In a belt slide's end housing, one ball bearing (8 × 19 × 6 mm) locates the pulley shaft, and a cap must close its bore and keep its outer ring from moving out. From the housing's side face there is a round recess, 31.2 mm across and 2.5 deep, then the 19 mm bore; the bearing's face lies 4.5 mm down and needs about 0.1 mm of end play. The outer ring's face reaches in to 16.6 mm diameter; inside it lie the seal, sunk 0.3 mm, and the turning inner ring. Three M3 threads lie on a 12.5 mm radius in the recess. Axial load is only the belt's drift against its flanges. Yearly need: 2,400.

A round part with one step is a lathe job: 6061-T6 bar, turned, drilled in a jig and anodised.

The flange is 31 mm across and 2.5 mm thick, so it fills the recess and ends flush with the housing. From the recess floor to the bearing is 4.5 − 2.5 = 2.0 mm. The spigot is 1.9 mm long, which leaves the 0.1 mm of play without shims. At 18.95 mm across it slides into the bore and centres the cap.

The spigot's end is hollowed to 16.5 mm diameter, 1 mm deep, so it can touch the outer ring but not the seal or the inner ring. Three 3.4 mm holes take the M3 screws and leave 1.3 mm of metal to the rim.

CAD program (CadQuery, mm):

```python
"""Bearing cap. z = 0 is the recess floor, 2.5 below the housing's side face, and +z points out of the housing; BEARING_X runs from the housing's middle to the bearing's."""

import cadquery as cq

CLEARANCE = {3: 3.4, 4: 4.5, 5: 5.5}
MOUTH = 0.3
HOUSING_W = 55
BEARING_X = 20
CAP_BEARING_W = 6
END_PLAY = 0.1
RELIEF_DEEP = 1
CAP_D = 31
CAP_T = 2.5
CAP_SPIGOT_D = 18.95
CAP_RELIEF_D = 16.5
CAP_SCREWS = 3
CAP_SCREW_R = 12.5
SHAFT_END = BEARING_X + CAP_BEARING_W / 2
CAP_SPIGOT = HOUSING_W / 2 - CAP_T - SHAFT_END - END_PLAY

spigot = cq.Workplane("XY").circle(CAP_SPIGOT_D / 2).extrude(-CAP_SPIGOT)  # bears on the outer ring only

result = (
    cq.Workplane("XY")
    .circle(CAP_D / 2)
    .extrude(CAP_T)
    .union(spigot)
    .faces("<Z or >Z")
    .edges()
    .chamfer(MOUTH)
    .faces("<Z")
    .workplane()
    .hole(CAP_RELIEF_D, RELIEF_DEEP)
    .faces(">Z")
    .workplane()
    .polarArray(CAP_SCREW_R, 0, 360, CAP_SCREWS)
    .hole(CLEARANCE[3])
)
```
